All cables from the control cabinet plug into a robot's base at this part, which closes a 220 × 140 mm box with four M5 threads at ±98, ±58 mm from its centre. Seen from outside and measured from that centre, with x to the left and y down as the robot stands, it carries two heavy-duty sockets at x −62 and −10, y 0 (body 33 × 84 mm, four M4 screws on 32 × 103 mm), an M20 socket at 36, 40 and an M12 gas fitting at 70, 40. Inside it holds a small circuit board on four M3 standoffs, 56 × 34 mm apart round 54, −32, and a battery clip on one M6 screw at 56, 22. Plugs are pulled hard and often, and grinding dust settles here. Yearly need: 1,000.

A worn heavy-duty socket is unscrewed from outside, where a fitter cannot hold nuts behind the plate. So the plate itself carries the screws' threads: eight M4, four M3 and one M6, all tapped through. That settles the thickness. In 6 mm of steel an M4 has eight turns and the M6 six, enough for plugs that are tugged.

It is one flat piece of mild steel, 220 × 140 mm with 14 mm corners, laser cut and then drilled and tapped in a jig. The socket windows are 35 × 86 mm, which gives each body 1 mm all round. The round openings are 20.5 and 12.5 mm. Four 5.5 mm holes take the fixing screws. Tumbling takes off the sharp edges, and powder coat keeps rust away. All 13 threads are plugged before coating, for powder would jam their screws. One socket brings in the motors' 200 V, so the plate must be earthed to the base through its fixing screws: on the outside, a ring 10 mm across round each 5.5 mm hole stays bare, so that the screw's 8.5 mm head sits on steel and not on the edge of the coat.

The part in CadQuery (millimetres):

```python
"""Connector plate. Its inside face is z = 0 and its outside looks to +z; on the standing robot y points down."""

import cadquery as cq

CLEARANCE = {3: 3.4, 4: 4.5, 5: 5.5, 6: 6.6, 8: 9, 10: 11, 12: 13.5}  # ISO 273 medium


def corners(length, width, x=0, y=0):
    return [(x + i * length / 2, y + j * width / 2) for i, j in ((1, 1), (-1, 1), (-1, -1), (1, -1))]


BOX_WIDTH = 220
BOX_HEIGHT = 140
PLATE_THICKNESS = 6
PLATE_BOLT = 5
FEEDER_THREAD = 20
BASE_SOCKETS = [(-62, 0), (-10, 0)]  # power, encoders
SOCKET_BOLT = 4
SOCKET_BOLTS = (32, 103)  # heavy-duty housing, size 16 B
SOCKET_WINDOW = (35, 86)
BASE_FEEDER_SOCKET, BASE_GAS_PORT = (36, 40), (70, 40)
BOARD = (64, 42)
BOARD_AT = (54, -32)
BOARD_BOLT = 3
BATTERY_CLIP = (56, 22)
CLIP_BOLT = 6

w, h = SOCKET_WINDOW
windows = (
    cq.Workplane("XY")
    .pushPoints(BASE_SOCKETS)
    .rect(w, h)
    .extrude(PLATE_THICKNESS)
    .edges("|Z")
    .fillet(3)
)

plate = (
    cq.Workplane("XY")
    .rect(BOX_WIDTH, BOX_HEIGHT)
    .extrude(PLATE_THICKNESS)
    .edges("|Z")
    .fillet(14)
    .cut(windows)
)

plate = (
    plate.faces(">Z")
    .workplane(origin=(0, 0, PLATE_THICKNESS))
    .pushPoints([BASE_FEEDER_SOCKET])
    .hole(FEEDER_THREAD + 0.5)
    .pushPoints([BASE_GAS_PORT])
    .hole(12.5)
    .pushPoints(corners(BOX_WIDTH - 24, BOX_HEIGHT - 24))
    .hole(CLEARANCE[PLATE_BOLT])
    .pushPoints([point for socket in BASE_SOCKETS for point in corners(*SOCKET_BOLTS, *socket)])
    .hole(SOCKET_BOLT)
    .pushPoints([BATTERY_CLIP])
    .hole(CLIP_BOLT)
    .pushPoints(corners(BOARD[0] - 8, BOARD[1] - 8, *BOARD_AT))
    .hole(BOARD_BOLT)
)

result = plate
```
